- Four of these sit in each truck's steering hinge, 240 a year. Each passes vertical load from a fork plate to the inner ring of a tapered roller bearing.
- Distances along the pin, from the middle of the bearing pair: inner ring's end face at 69.5, fork's face at 110. Shims 2 thick lie against the fork.
- Pin: 119.9 diameter.
- A lip seal 150 x 180 x 15 runs on the part, between 80 and 95 from the same middle. It sweeps 45° each way and is pushed on over the part's end.
- Load: 170 kN along the pin.
- Grease inside, wet grit outside.

A plain ring does both jobs, carrying load on its ends and the seal on its outside. Its length is what the stack leaves: 110 - 69.5 - 2 = 38.5. The outside is 150 for the seal, and the bore of 120.2 slides over the pin with 0.3 of play.

The bore has 3 mm chamfers. The outer chamfers lead the seal's lip on, and seal makers ask for 15 to 30° and a start at about 143 diameter. A 3 mm chamfer at 45° would be too steep and start at 144, and its corner could cut the lip. So the outer chamfers at both ends are 3.5 deep and 8 long, which is 24°, with their corners rounded to 1; they end 2.3 clear of the seal. With chamfers and rounding off, the end faces still have π/4 x (141.7² - 126.2²) = 3,260 mm², so 170 kN presses with 52 MPa.

I turn it from C45 tube, so little metal is cut away. C45 can be hardened against grit under the lip, which plain structural steel can't. The seal only creeps through a quarter turn, but grit beds in the lip. It would rub through zinc and wear a groove in unhardened C45, under 20 HRC where a seal in grit needs about 55. So the outside is induction-hardened to at least 55 HRC, then plunge-ground to 150 h11 and Ra 0.2 to 0.8 µm. The ring stays unplated, and is greased against the water.

The model, in FreeCAD:

```python
"""Hinge spacer. z = 0 is its end on the bearing's inner ring, 69.5 from the middle of the bearing pair; z points to the fork."""

import math
import FreeCAD as App
import Part
from FreeCAD import Vector

HINGE_PIN_D = 120
BEARING_T = 61.5
SHOULDER = 8
SPACER_D = 150  # h11, induction-hardened to at least 55 HRC, then plunge-ground to Ra 0.2 to 0.8 for the seal; no zinc
LEAD_T, LEAD_L, LEAD_R = 3.5, 8, 1  # outer chamfers that lead the seal's lip on: depth, length, and radius of their corners
SHIM_T = 2
FORK_HALF = 110
Z = Vector(0, 0, 1)


def outline(*corners):
    """A closed face in the XZ plane through corners (u, v), or (u, v, radius) where they are rounded."""
    runs = []
    for before, corner, after in zip(corners[-1:] + corners[:-1], corners, corners[1:] + corners[:1]):
        tip = Vector(corner[0], 0, corner[1])
        if len(corner) == 2:
            runs.append([tip])
            continue
        a, b = ((Vector(c[0], 0, c[1]) - tip).normalize() for c in (before, after))
        half, r = a.getAngle(b) / 2, corner[2]
        runs.append([tip + a * (r / math.tan(half)), tip + (a + b).normalize() * (r / math.sin(half) - r), tip + b * (r / math.tan(half))])
    edges = []
    for run, following in zip(runs, runs[1:] + runs[:1]):
        if len(run) == 3:
            edges.append(Part.Arc(*run).toShape())
        if (following[0] - run[-1]).Length > 1e-5:
            edges.append(Part.LineSegment(run[-1], following[0]).toShape())
    return Part.Face(Part.Wire(edges))


def turn(*profile):
    """Revolves a profile of (radius, place along the axis) about Z."""
    return outline(*profile).revolve(Vector(0, 0, 0), Z, 360)


def tube_profile(bore, d, length, c=1):
    """A plain ring from z = 0, chamfered outside and at the bore."""
    a, b = bore / 2, d / 2
    return [(a, c), (a + c, 0), (b - c, 0), (b, c), (b, length - c), (b - c, length), (a + c, length), (a, length - c)]


SPACER_L = FORK_HALF - SHOULDER - BEARING_T - SHIM_T
SPACER = tube_profile(HINGE_PIN_D + 0.2, SPACER_D, SPACER_L, 3)
# The four outer corners give way to the longer chamfers
SPACER[2:6] = [(SPACER_D / 2 - LEAD_T, 0, LEAD_R), (SPACER_D / 2, LEAD_L, LEAD_R),
               (SPACER_D / 2, SPACER_L - LEAD_L, LEAD_R), (SPACER_D / 2 - LEAD_T, SPACER_L, LEAD_R)]

result = turn(*SPACER)
Part.show(result)
```
